Under each rear motor of a small drone a lamp shines down through a window in the foot. This part covers that window.

Requirements, measured from the window's centre on the foot's underside:
- The window is 6.4 x 3.6 mm with 1.7 mm corners, through a floor about 1.3 mm thick.
- A lamp hangs into the window from inside; keep the inner 0.8 mm of its depth free.
- Lengthwise, the underside is flat for 4.5 mm each way. Beyond that it curves up on one side and meets the landing stub on the other.
- The stub reaches about 8 mm below the underside; the part must not touch the ground.
- The light should be seen from the side as well as from below, and the lamp hidden when off.
- Grass and dust brush past it.
- 120,000 are needed a year.

Tinted polycarbonate passes the light, hides the lamp and stands knocks. It is soft, so dust and grass will scratch it in time; that dulls the polish and blurs the light, which a lamp can bear. The lens is injection moulded in a polished two-plate tool and glued on from below.

A flange of 7.6 x 4.8 mm overlaps the window by 0.6 mm all round, which hides the hole's edge and gives the glue a face. Lengthwise it reaches 3.8 mm from the centre, inside the 4.5 mm of flat floor.

A plug of 6.3 x 3.5 mm centres it in the window with 0.05 mm all round. The plug is only 0.5 mm high, so the lamp keeps its 0.8 mm.

The lens stands 1.3 mm below the floor, so light also leaves through its sides, and the stub keeps it well off the ground. The sides slope by 10 degrees and the lower edge is rounded to 0.7 mm, so grass slides over it. The parting line lies at the flange, against the foot, where it is not seen.

The part in FreeCAD (millimetres):

```python
"""Tail lens."""

import math
import FreeCAD as App
import Part
from FreeCAD import Vector

STUB_LENS = (6.4, 3.6)


def tan(degrees):
    return math.tan(math.radians(degrees))


def outline(size, r, at=0, inset=0):
    """A wire round a centred rectangle with rounded corners, with every side moved in by inset."""
    x, y, r = size[0] / 2 - inset, size[1] / 2 - inset, r - inset
    u, v = x - r, y - r
    m = r * math.sqrt(0.5)
    return Part.Wire([
        Part.LineSegment(Vector(-u, -y, at), Vector(u, -y, at)).toShape(),
        Part.Arc(Vector(u, -y, at), Vector(u + m, -v - m, at), Vector(x, -v, at)).toShape(),
        Part.LineSegment(Vector(x, -v, at), Vector(x, v, at)).toShape(),
        Part.Arc(Vector(x, v, at), Vector(u + m, v + m, at), Vector(u, y, at)).toShape(),
        Part.LineSegment(Vector(u, y, at), Vector(-u, y, at)).toShape(),
        Part.Arc(Vector(-u, y, at), Vector(-u - m, v + m, at), Vector(-x, v, at)).toShape(),
        Part.LineSegment(Vector(-x, v, at), Vector(-x, -v, at)).toShape(),
        Part.Arc(Vector(-x, -v, at), Vector(-u - m, -v - m, at), Vector(-u, -y, at)).toShape(),
    ])


lens = Part.makeLoft([
    outline(STUB_LENS, 1.7, 0, inset=-0.6),
    outline(STUB_LENS, 1.7, -1.3, inset=-0.6 + 1.3 * tan(10)),
], True, True)
lens = lens.makeFillet(0.7, [e for e in lens.Edges if e.CenterOfMass.z < -1.3 + 0.01])
stub = Part.Face(outline(STUB_LENS, 1.7, 0, inset=0.05)).extrude(Vector(0, 0, 0.5))
lens = lens.fuse(stub).removeSplitter()

result = lens
Part.show(result)
```
